Dust creeps in where a wire liner enters its coupling on a handheld welding head, and the liner wobbles there. A rubber gland ring cures both; this nut presses it.

All sizes start from the coupling's shoulder, going backward. The coupling has a male M10 × 1 thread from 1.5 to 6.5, where it ends in a flat face. The gland ring lies on that face. Free, it has a bore of 5 mm, an outside of 8.5 mm and a length of 3.5 mm; it should be squeezed by about 0.5 mm when the nut meets the shoulder. The liner is 5 mm in diameter and leaves to the rear, where it bends as the welder moves. The coupling is held with a 12 mm spanner, and the welder should need only that size. Annual quantity 1,500.

The nut stops on the coupling's shoulder, so the squeeze on the rubber does not depend on the welder's feel. Its inner step lies at 9.5 mm. From the coupling's face at 6.5 mm that leaves 3.0 mm for the 3.5 mm ring. The room is 9 mm in diameter, which the squeezed ring nearly fills. It steadies and seals the liner but is not meant to hold it against a pull.

The M10 × 1 thread is 8 mm deep, past the end of the male thread, so it cannot bottom early. The exit hole is 5.5 mm over a length of 4 mm, which supports the liner where it starts to bend.

I turn the nut from 12 mm hexagon bar in brass C360, nickel-plated. The flats keep 1 mm of wall over the thread. Behind them a slight cone runs to the end at 13.5 mm.

CAD program (build123d, mm):

```python
"""Liner nut."""

from collections import namedtuple
from math import cos, radians, sin, sqrt, tan
from build123d import *

INSERT_D = 5
COUPLING_AF = 12
PITCH = {2: 0.4, 2.5: 0.45, 3: 0.5, 4: 0.7, INSERT_D: 0.5, 6: 1}
Outline = namedtuple("Outline", "plane corners start end")  # corners (a, b, radius), extruded from start to end
Thread = namedtuple("Thread", "male d pitch start end")
Turned = namedtuple("Turned", "outside inside threads", defaults=[[]])  # (x, diameter), from front to back


def hexagon(flats, turn=0):
    r = flats / sqrt(3)
    return [(r * cos(radians(turn + a)), r * sin(radians(turn + a)), 0) for a in range(0, 360, 60)]


def sketch_of(outline):
    with BuildSketch(outline.plane.offset(outline.start), mode=Mode.PRIVATE) as sketch:
        Polygon(*[c[:2] for c in outline.corners], align=None)
        for a, b, radius in outline.corners:
            if radius:
                fillet(sketch.vertices().sort_by_distance((a, b, 0))[0], radius)
    return sketch.sketch


def pad(outline, mode=Mode.ADD):
    extrude(sketch_of(outline), outline.end - outline.start, dir=outline.plane.z_dir, mode=mode)


def spin(points, plane=Plane.XY, mode=Mode.ADD):
    """Revolves (x, diameter) points about the plane's x axis."""
    with BuildSketch(plane, mode=Mode.PRIVATE) as sketch:
        Polygon(*[(x, d / 2) for x, d in points], align=None)
    revolve(sketch.sketch, Axis(plane.origin, plane.x_dir), mode=mode)


def turn(piece):
    inside = piece.inside or [(piece.outside[0][0], 0), (piece.outside[-1][0], 0)]
    spin(piece.outside + inside[::-1])


def pilot(holes):
    """Diameter and depth of the drill that goes before a tap or reamer."""
    if "tap" in holes.kind:
        return holes.d - PITCH[holes.d], holes.depth + 1.8 * PITCH[holes.d]
    if holes.kind == "ream":
        return round(holes.d - 0.2, 1), holes.depth + 0.6
    return holes.d, holes.depth


def drill(*groups):
    for holes in groups:
        core, deep = pilot(holes)
        point = 0 if holes.kind in ("flat", "flat tap", "bore") else core / 2 * tan(radians(20))
        mouth = [(0, holes.d), (holes.depth, holes.d)]
        if holes.kind == "sink":
            mouth = [(0, holes.d + 2.3), (1.15, holes.d), (deep, holes.d)]
        steps = mouth + ([(holes.depth, core), (deep, core)] if core < holes.d else [])
        for p in holes.spots:
            plane = Plane(p, x_dir=holes.way, z_dir=Plane(p, z_dir=holes.way).x_dir)
            spin([(0, 0), *steps, (deep + point, 0)], plane, Mode.SUBTRACT)


LINER_NUT = Turned([(0, 11.8), (0.6, 13.9), (6.8, 13.9), (7.4, 11.8), (13.5, 10.6)],
                   [(0, 10), (8, 10), (8, 9), (9.5, 9), (9.5, 5.5), (13.5, 5.5)], [Thread(False, 10, 1, 0, 8)])
piece = LINER_NUT
flats = COUPLING_AF
holes = {}

with BuildPart() as part:
    turn(piece)
    pad(Outline(Plane.YZ, hexagon(flats), 0, piece.outside[-1][0]), Mode.INTERSECT)
    drill(*holes.values())

result = part.part
```
